Design the central beam of a floor-standing trainer's base. The rear foot slides in and out of it.

Measure from the open rear mouth:
- The foot's tube, 50 wide x 40 high, enters here in a plastic sleeve 40 long, about 2 mm thick. Its tail lies 330 deep when pushed in and 180 when drawn out.
- A 12 mm threaded locking plunger comes through the top at 95. It screws into a steel block, 12.7 thick, that is welded on the top there.
- An M5 stop screw enters from below at 20.
- Two upright frame plates, outer faces 47.3 apart, are welded on top from 197 forward. Side walls lie against both flanks.

Worst load: 950 N upward on the foot, 238 beyond the mouth, with the foot drawn out. Dry indoor floors, some grit. One per trainer, 800 a year.

A standard 60 x 50 x 3 box tube in S235 does nearly all of this as bought. Its bore is 54 x 44, which leaves the sleeve its 2 mm a side round the sliding tube. The top is flat for 48 mm between the corner radii, so both plates stand on flat metal.

Where the plates begin, the moment is 950 N × 435 mm = 413 N m. On a section modulus of 9.1 cm³ that is 45 MPa, before the side walls help.

I saw it to 335 mm, so the foot's tail stays inside with 5 mm to spare. Only two holes are drilled: 13 mm on top for the plunger, and 6.4 mm below for a pressed-in M5 nut, because a 3 mm wall is too thin to tap for a stop.

The model, in CadQuery:

```python
"""Spine."""

import cadquery as cq

CLINCH_HOLE = {4: 5.4, 5: 6.4}
CHEEK_END = (105, 69)
SPINE_W = 60
SPINE_H = 50
SPINE_WALL = 3
SPINE_START = -230
DRAW_LOCK_X = 10
DRAW_STOP_X = 85

UPWARD = "ZX"
DOWNWARD = "XZ"


def box_tube(w, h, wall, start, end):
    plane = cq.Workplane("YZ", origin=(start, 0, 0))
    bore = plane.rect(h - 2 * wall, w - 2 * wall).extrude(end - start).edges("|X").fillet(wall)
    return plane.rect(h, w).extrude(end - start).edges("|X").fillet(2 * wall).cut(bore)


def make_spine():
    """The draw tube slides in it on a sleeve and a glide; a plunger from above locks it, a screw from below ends its travel.

    Y points up. The rear mouth lies at x = 105, and depth from it runs toward -X."""
    spine = box_tube(SPINE_W, SPINE_H, SPINE_WALL, SPINE_START, CHEEK_END[0])
    for x, y, wall, d in (
        (DRAW_LOCK_X, SPINE_H / 2, UPWARD, KNOB_HOLE),
        (DRAW_STOP_X, -SPINE_H / 2, DOWNWARD, CLINCH_HOLE[5]),
    ):
        spine = spine.copyWorkplane(cq.Workplane(wall, origin=(x, y, 0))).hole(d, SPINE_WALL + 1)
    return spine


KNOB_HOLE = 13

result = make_spine()
```
